Between a screw hopper and the turning drum that lifts the screws out of it stands a wall. It must keep M3 screws in the drum and still let them in below and out above.

Heights are from the feeder's floor, x from the middle. The drum is 150 mm across, with a 124 mm mouth, centred at height 98; its rim turns 2.5 mm behind the wall's front face. The hopper is welded to the front: 112 mm wide, its floor arriving at height 47. It holds about 2 kg, with its weight some 60 mm in front. A vibrating track, 12 mm wide, passes through between heights 110 and 128. Its wings, which make it 40 mm wide and reach up to height 142, stand 1.5 mm behind the wall, but go in through it from the front with the track. A rotary solenoid of 25 mm sits behind the wall at height 188, with a 4 mm shaft and M3 threads 17 mm apart. The floor has M4 threads at x ±66, 14 mm behind the front face. Make 300 a year.

I cut the wall by laser from 1.5 mm 304, which welds to the hopper, and fold a 22 mm foot backwards for the two floor screws. It is 160 mm wide and 200 high, so it covers the whole drum. The gap to the rim is 2.5 − 1.5 = 1 mm, too narrow for a 3 mm screw.

The lower opening lets screws slide in. Its sill is at 47 mm, level with the hopper's floor, and it is up to 88 mm wide. Its lower corners are cut at 45°. Square ones would lie 67 mm from the drum's centre, outside the 62 mm radius of the mouth, and screws would pile up on the rim.

The upper window is 44 x 38 mm and leaves the track's wings about 2 mm at the sides and top as they go through. The track alone then has 16 mm open on either side and above; a screw that falls out there lands back in the hopper.

The full hopper pulls forwards with 20 N × 60 mm = 1.2 N m. At the fold, 160 mm wide, that is 20 MPa. Three holes at 188 mm take the solenoid's shaft and screws.

The model, in CadQuery:

```python
"""Hopper wall. Shuts the drum's mouth but for the hopper's gate and the track's window."""

import cadquery as cq

CLEARANCE = {3: 3.4, 4: 4.5, 5: 5.5, 6: 6.6, 8: 9}
FLOOR_T = 2
SHEET_T = 1.5
FLANGE = 20
TRACK_TOP = 130
WALL_W = 160
WALL_H = 200
WALL_FEET = [(-66, 14), (66, 14)]
BRUSH_Z = 190
SOLENOID_PITCH = 17
HOPPER_LIP = 49

lip = HOPPER_LIP - FLOOR_T

# The folded sheet, bent with an inside radius of one thickness
wall = (
    cq.Workplane("YZ")
    .polyline([
        (0, WALL_H),
        (0, 0),
        (FLANGE + 2, 0),
        (FLANGE + 2, SHEET_T),
        (SHEET_T, SHEET_T),
        (SHEET_T, WALL_H),
    ])
    .close()
    .extrude(WALL_W / 2, both=True)
)
wall = wall.edges("|X").edges("<Y and <Z").fillet(2 * SHEET_T)
wall = wall.edges("|X").edges(cq.NearestToPointSelector((0, SHEET_T, SHEET_T))).fillet(SHEET_T)

# The hopper's gate
gate = (
    cq.Workplane("XZ")
    .polyline([
        (30, lip),
        (44, lip + 14),
        (44, lip + 36),
        (-44, lip + 36),
        (-44, lip + 14),
        (-30, lip),
    ])
    .close()
    .extrude(-SHEET_T)
    .edges("|Y")
    .fillet(2)
)

# The track's window
window = (
    cq.Workplane("XZ")
    .center(0, TRACK_TOP - FLOOR_T - 3)
    .rect(44, 38)
    .extrude(-SHEET_T)
    .edges("|Y")
    .fillet(2)
)

# Screw holes in the flange
feet = cq.Workplane("XY").pushPoints(WALL_FEET).circle(CLEARANCE[4] / 2).extrude(SHEET_T)

# The solenoid's two screws and its plunger
solenoid = (
    cq.Workplane("XZ")
    .center(0, BRUSH_Z - FLOOR_T)
    .pushPoints([(-SOLENOID_PITCH / 2, 0), (SOLENOID_PITCH / 2, 0)])
    .circle(CLEARANCE[3] / 2)
    .extrude(-SHEET_T)
)
plunger = (
    cq.Workplane("XZ")
    .center(0, BRUSH_Z - FLOOR_T)
    .circle(CLEARANCE[5] / 2)
    .extrude(-SHEET_T)
)

result = wall.cut(gate).cut(window).cut(feet).cut(solenoid).cut(plunger)
```
